Closing the top of a 16 bar water gate valve (24 bar on test), this cover also holds the turning stem. From its joint with the body, upward: four M10 socket screws at ±42 and ±28 mm, 25 long, need 15 mm in the body. A rubber gasket bead, 2.5 wide and 4.2 high, has an inner outline of 83.6 x 51.6 with 21.8 mm corners.

The open wedge rises to 25 mm: a frame 63 x 34, its top corners rounded to 10 mm as seen along the pipe, with a 36 mm tube up through it, and guides 78 over their tips up to 6 mm. The stem is 19.92 mm; its 31.8 mm collar, 8 high, starts at 44 between two washers 1.5 thick and 31.9 wide. A U-ring seal for a 27 mm groove, 4.6 high, goes in from below. Above, a gland with M36x1.5 thread, a 31.92 spigot and a 46 mm rim seats at 80 mm. Stem thrust reaches 13 kN either way. Wet, dirty surroundings; 5,000 a year.

Ductile iron, sand cast neck up with one core, gives the domed hollow and the neck in one piece. Epoxy covers it, except for the screw seats, the dry bore above the seal and the face under the gland's rim: paint there would change the stem's end play.

The vault narrows from 81 x 44 mm at the joint to 60 x 39 at its roof, 25 mm up, where the wedge stops. The seal's groove is cut 27.5 mm wide behind a 25.5 mm mouth, so that the ring snaps in and stays. Above it a 20.1 mm passage opens at 42.5 into the 32 mm collar pocket, then the thread. These are cut in one chucking to keep them in line.

The gasket's groove is 3.4 deep, which presses the bead by 19% while the flat faces carry the clamping. Screw heads sit 10 mm above the joint, sunk in 27 mm bosses, so a filler can cover them.

The model, in build123d:

```python
"""Bonnet. The flat joint face meets the body all round each screw; the gasket lies in its groove and takes no clamping load."""

from math import cos, pi, radians, sin, tan
from build123d import *

LENGTH = 150
DRAFT = 1.2
SCREW_X = 42
SCREW_Y = 28
LIP_R = 13
CROWN = 1.5
ROOM_X, ROOM_Y, ROOM_R = 40, 24, 20  # wedge chamber
PLATE_T, BOSS_R, BOSS_H, NECK_H, NECK_D = 10, 12.3, 27, 80, 47
DOME = [(0, 51, 27.2, 2.9), (8, 49.5, 26.7, 2.9), (16, 47, 26.2, 2.8), (24, 42.5, 25.8, 2.7),  # height, half length, half width, fullness
        (31, 37, 25.6, 2.5), (37, 31, 25.4, 2.2), (42, 27, 25.2, 2.05), (46, 25.5, 25.05, 2), (50, 24.9, 24.9, 2)]
PLUG_D, SEAM_H, SEAM_W = 17.5, 1.2, 2  # the seam: an open gap round the raised joint face
SCREW_HOLE, SCREW_SEAT = 11, 10
VAULT = [(0, 40.5, 22, 18), (7, 40, 21.5, 18), (17, 35.5, 20, 12), (25, 30, 19.5, 11)]  # height, half length, half width, corner
GROOVE_OFF, GROOVE_W, GROOVE_DEPTH = 4, 4, 3.4  # gasket groove, round the chamber
CUP_D, CUP_W, CUP_Z, CUP_MOUTH = 27.5, 5.5, 33.5, 25.5  # coated groove of the lower seal, which snaps in from below
PASS_D, SHOULDER, POCKET_D = 20.1, 42.5, 32  # stem passage and collar pocket, dry between the seals
GLAND_THREAD = 36
THREAD_Z = 65
RELIEF_D = 37.2
RELIEF_W = 3
RIM_SEAT, LEAD_IN, LEAD_ANGLE = 4, 1.5, 20  # depth of the rim O-ring's seat; lead-ins for the seals
SCREWS = [(x, y) for x in (-SCREW_X, SCREW_X) for y in (-SCREW_Y, SCREW_Y)]
UP = (Align.CENTER, Align.CENTER, Align.MIN)


def rise(run, angle):
    return run * tan(radians(angle))


def turned(points, plane=Plane.XZ, axis=Axis.Z):
    """A body of revolution from its (radius, height) corners."""
    with BuildPart() as part:
        with BuildSketch(plane):
            Polygon(*points, align=None)
        revolve(axis=axis)
    return part.part


def joint_outline(r):
    """The barrel-shaped outline of the bonnet joint, r outside the screws."""
    x, y = SCREW_X + r, SCREW_Y + r
    with BuildSketch() as sketch:
        with BuildLine():
            for k in (1, -1):
                corner = Vector(k * (x - CROWN), k * (y - CROWN / 4))
                Polyline(corner, (0, k * (y + CROWN)), (-corner.X, corner.Y))
                ThreePointArc(corner, (k * (x + CROWN), 0), (corner.X, -corner.Y))
        make_face()
        fillet([v for v in sketch.vertices() if abs(v.X) > 1], r)
    return sketch.sketch


def round_room(inner, outer):
    """A band round the wedge chamber, between two distances from it."""
    with BuildSketch() as sketch:
        for grow, mode in ((outer, Mode.ADD), (inner, Mode.SUBTRACT)):
            RectangleRounded(2 * (ROOM_X + grow), 2 * (ROOM_Y + grow), ROOM_R + grow, mode=mode)
    return sketch.sketch


def oval(a, b, fullness):
    """A superellipse; a fullness of 2 gives an ellipse."""
    ways = [(cos(k * pi / 12), sin(k * pi / 12)) for k in range(24)]
    points = [Vector(a * c, b * s) / (abs(c) ** fullness + abs(s) ** fullness) ** (1 / fullness) for c, s in ways]
    return Face(Wire([Edge.make_spline(points, periodic=True, parameters=list(range(25)))]))


def bonnet_outside(stock=0):
    """Plate, dome, neck and four bosses, blended, on a raised joint face; stock: on that face and on top of the neck."""
    with BuildPart() as bosses:
        with BuildSketch():
            for x, y in SCREWS:
                SlotCenterPoint((0.9 * x, 0.9 * y), (x, y), 2 * BOSS_R)
        extrude(amount=BOSS_H, taper=DRAFT)
        fillet(bosses.edges().group_by(Axis.Z)[-1], 2)
    with BuildPart() as part:
        sections = [oval(*size).moved(Pos(0, 0, z)) for z, *size in DOME]
        loft(sections)
        loft([sections[-1], oval(NECK_D / 2, NECK_D / 2, 2).moved(Pos(0, 0, NECK_H + stock))], ruled=True)
        add(bosses.part)
        fillet([e for e in part.edges(Select.NEW) if e.bounding_box().max.Z > 1], 3)
        Box(LENGTH, LENGTH, PLATE_T, align=UP)
        fillet([e for e in part.edges(Select.NEW) if e.center().Z > 1 and e.length < LENGTH - 1], 3)
        with BuildSketch():
            add(joint_outline(LIP_R))
        extrude(amount=NECK_H + stock + 1, taper=DRAFT, mode=Mode.INTERSECT)
        fillet([e for e in part.edges(Select.NEW) if e.bounding_box().min.Z > PLATE_T - 1], 2.5)
        split(bisect_by=Plane.XY.offset(SEAM_H))
        with BuildSketch(Plane.XY.offset(SEAM_H)):
            add(joint_outline(LIP_R - SEAM_W))
        extrude(amount=-SEAM_H - stock, taper=2)
    return part.part


def vault():
    with BuildPart() as part:
        for z, x, y, r in VAULT:
            with BuildSketch(Plane.XY.offset(z)):
                RectangleRounded(2 * x, 2 * y, r)
        loft(ruled=True)
        fillet(part.edges().group_by(Axis.Z)[-1], 3)
    return part.part


seat, low, relief, thread, pocket = NECK_H - RIM_SEAT, THREAD_Z - RELIEF_W, RELIEF_D / 2, GLAND_THREAD / 2, POCKET_D / 2
cup, mouth, roof = CUP_D / 2, CUP_MOUTH / 2, VAULT[-1][0]
bore = turned([(0, NECK_H), (relief + rise(LEAD_IN, LEAD_ANGLE), NECK_H), (relief, NECK_H - LEAD_IN), (relief, seat), (thread, seat),
               (thread, THREAD_Z), (relief, THREAD_Z), (relief, low), (pocket + 1, low), (pocket, low - 2), (pocket, SHOULDER),
               (PASS_D / 2, SHOULDER), (PASS_D / 2, CUP_Z + CUP_W), (cup, CUP_Z + CUP_W), (cup, CUP_Z), (mouth, CUP_Z),
               (mouth, roof + LEAD_IN), (cup, roof), (cup, roof - 1), (0, roof - 1)])
with BuildPart() as part:
    add(bonnet_outside())
    add([vault(), bore], mode=Mode.SUBTRACT)
    with BuildSketch():
        add(round_room(GROOVE_OFF - GROOVE_W / 2, GROOVE_OFF + GROOVE_W / 2))
    extrude(amount=GROOVE_DEPTH, mode=Mode.SUBTRACT)
    with Locations([(x, y, BOSS_H) for x, y in SCREWS]):
        CounterBoreHole(SCREW_HOLE / 2, PLUG_D / 2, BOSS_H - SCREW_SEAT)

result = part.part
```
